This part closes the back of a steel pedestal cabinet against view and knocks. It lies against the straight rear edges of two horizontal frame plates, whose outer faces are 590 mm apart. The rounded corner walls begin 530 mm to each side of the cabinet's middle, and a visible joint there is acceptable. Above, a worktop overhangs the frame plates' edge by 5 mm, and the wall must stay behind its edge. No cable or pipe passes through, and the frame carries all loads. The frame is welded and coated as one. 200 are needed a year.

With nothing to carry and nothing to pass through, a plain rectangle is enough. It is laser cut from 2 mm DC01, 1,057 mm wide and 590 mm high, and needs no bends, since its upper and lower edges are welded to the frame plates.

The width leaves a 1.5 mm seam at each corner wall, which takes up the tolerance of the welded frame. The height covers the edges of both plates. At 2 mm thick the wall stays 3 mm behind the worktop's edge. It weighs about 10 kg, so one person can hold it in place for welding.

CAD program (FreeCAD, mm):

```python
"""Rear panel. Drawn lying, with its outside on z = 0 and y up from its lower edge; x = 0 is the cabinet's middle."""

import FreeCAD as App
import Part
from FreeCAD import Vector

CABINET = (1190, 400, 700)
CABINET_CORNER = 65
WORKTOP = 25
OVERHANG = 3
SKIRT = 85
PANEL = 2
SEAM = 1.5
SKIN_X = CABINET[0] / 2 - OVERHANG
SKIN_CORNER = CABINET_CORNER - OVERHANG
FLAT_X = SKIN_X - SKIN_CORNER
UNDER_TOP = CABINET[2] - WORKTOP
PANEL_HEIGHT = UNDER_TOP - SKIRT
width = 2 * FLAT_X

panel = Part.makeBox(width - 2 * SEAM, PANEL_HEIGHT, PANEL, Vector(-width / 2 + SEAM, 0, 0))

result = panel
Part.show(result)
```
